- Right-hand third of the fixed bed of a desktop milling router. Users bolt work to it.
- Datum: the part's centreline at mid-length, +x outward, +y to the rear.
- It rests on two cross members, 18 mm wide, centred at y = -346 and +346. M6 nuts wait in their top slots at x = -30 and +30 in front, and at x = 0 and +30 at the rear.
- The next third of the bed meets it at x = -60. That third's last clamping slot is at x = -75, and the slots keep a 30 mm pitch across the joint.
- Clamping nuts are M6, with a 5.8 mm neck and a 10.4 mm body.
- A gantry upright passes at x = +72, and tie beams pass 10 mm below the underside.
- Load: 10 kg of work at mid-length. Chips and dust.
- 500 a year.

The same slots are needed along the whole length, which is what extrusion gives. The part is 6063-T6, sawn to 710 mm, drilled and anodised.

Four slots open upward at x = ±15 and ±45, so the 30 mm pitch runs on across the joint. Their 6.5 mm mouths pass the nut's neck and the 15 mm cavities its body. Three more slots open downward between them. The section becomes a zigzag of webs about 2.5 mm thick, with little metal lying idle.

The screw holes stand over the lower slots, where the top is 4 mm thick and unbroken. The M6 heads lie on that surface, so they stand 6 mm proud at both ends of the bed.

At 15 mm thick, a solid section would sag 0.27 mm under the 10 kg. This one sags more, which limits fine depth work with heavy pieces. Each long edge has a groove 4 mm wide and 5 mm deep.

The model, in build123d:

```python
"""Right bed profile."""

from build123d import *

CLEAR = {3: 3.4, 4: 4.5, 5: 5.5, 6: 6.6}  # clearance holes
BED_SLOT = (6.5, 2.5, 15, 5, 8, 11)
BED_L, BED_W, BED_T, BED_PITCH = 710, 120, 15, 30
BED_GROOVE_W, BED_GROOVE_DEEP = 4, 5
MEMBER_T = 18
MEMBER_Y = (BED_L - MEMBER_T) / 2
BED_FRONT_HOLES = (-BED_PITCH, BED_PITCH)
BED_REAR_HOLES = {-1: (-BED_PITCH, 0), 0: (-1.5 * BED_PITCH, 1.5 * BED_PITCH), 1: (0, BED_PITCH)}


def slot_outline(mouth, lip, cavity, upright, floor, deep):
    """A T-slot that opens towards +y at y = 0."""
    half = [(mouth / 2, 1), (mouth / 2, -lip), (cavity / 2, -lip), (cavity / 2, -upright), (floor / 2, -deep)]
    return [(-u, v) for u, v in half] + half[::-1]


def bed_section():
    with BuildSketch() as section:
        RectangleRounded(BED_W, BED_T, 0.8)
        with Locations(*[(k * BED_PITCH, BED_T / 2) for k in (-1.5, -0.5, 0.5, 1.5)], *[Location((k * BED_PITCH, -BED_T / 2), 180) for k in (-1, 0, 1)]):
            Polygon(*slot_outline(*BED_SLOT), align=None, mode=Mode.SUBTRACT)
        with GridLocations(BED_W, 0, 2, 1):
            Rectangle(2 * BED_GROOVE_DEEP, BED_GROOVE_W, mode=Mode.SUBTRACT)
    return section.sketch


def bed_holes(place):
    return [(x, -MEMBER_Y) for x in BED_FRONT_HOLES] + [(x, MEMBER_Y) for x in BED_REAR_HOLES[place]]


place = 1

with BuildPart() as bed:
    extrude(Plane.XZ * bed_section(), BED_L / 2, both=True)
    with Locations(*bed_holes(place)):
        Hole(CLEAR[6] / 2)

result = bed.part
```
